The acetal crank gear of a flapping-wing aircraft needs a bearing on its fixed steel axle. It turns at 900 rpm with a little grease.

From the bearing's rear face, measured forward: the gear's hub starts at 0.4 mm and is 8.3 mm long, with a 3.5 mm bore. The axle's journal is 2.45 mm in diameter. Its rear shoulder has a 0.3 mm root fillet, and 8.9 mm is free between that shoulder and the front clip. The bearing must stay fixed in the gear and take end thrust from the shoulder.

The connecting rod's force, up to 28 N, reverses 15 times a second and acts 12.25 mm forward, which is beyond the front of the bearing. It therefore tries to tilt the gear. Build quantity is 10 a year.

Tilt is the problem, so the bush uses nearly all the free length: 8.8 mm, with 0.1 mm of end play. The front edge then carries about 28 × 12.25/8.8 = 39 N. A bush half as long at the front would carry about 50 N there and allow twice the tilt.

Phosphor bronze suits a slow, greased, reversing load on steel. It is turned, and knurled while still solid; then the 2.5 mm bore is drilled and reamed, for 0.05 mm of play.

The outside is 3.57 mm, a 0.07 mm press in the acetal bore, which leaves a wall of about 0.5 mm. A 4.5 mm flange, 0.4 mm thick, stops the bush against the hub and takes thrust on metal. The bore's 0.3 mm chamfer at that end clears the axle's fillet.

The part in CadQuery (millimetres):

```python
"""Crank bush. Its knurled seat takes the crank gear up to the flange. z runs aft from the front end; the rear face is at z = 8.8."""

import cadquery as cq

PRESS = 0.07  # on the diameter: a knurled metal seat in acetal
LEAD_IN = 0.3
EDGE_BREAK = 0.15  # also the fall of a seat's lead-in
CRANK_BORE, BUSH_SEAT_D, BUSH_L, BUSH_FLANGE_D, BUSH_FLANGE_T = 2.5, 3.5, 8.8, 4.5, 0.4  # the crank gear's bush


def half_section(points):
    """A turned piece's half section from (diameter, z) points, to revolve about z."""
    return cq.Workplane("XZ").polyline([(d / 2, z) for d, z in points]).close()


seat, shoulder = BUSH_SEAT_D + PRESS, BUSH_L - BUSH_FLANGE_T
result = half_section([
    (seat - 2 * EDGE_BREAK, 0),
    (seat, LEAD_IN),
    (seat, shoulder),
    (BUSH_FLANGE_D, shoulder),
    (BUSH_FLANGE_D, BUSH_L),
    (CRANK_BORE + 2 * LEAD_IN, BUSH_L),
    (CRANK_BORE, BUSH_L - LEAD_IN),
    (CRANK_BORE, 0),
]).revolve(360, (0, 0, 0), (0, 1, 0))
```
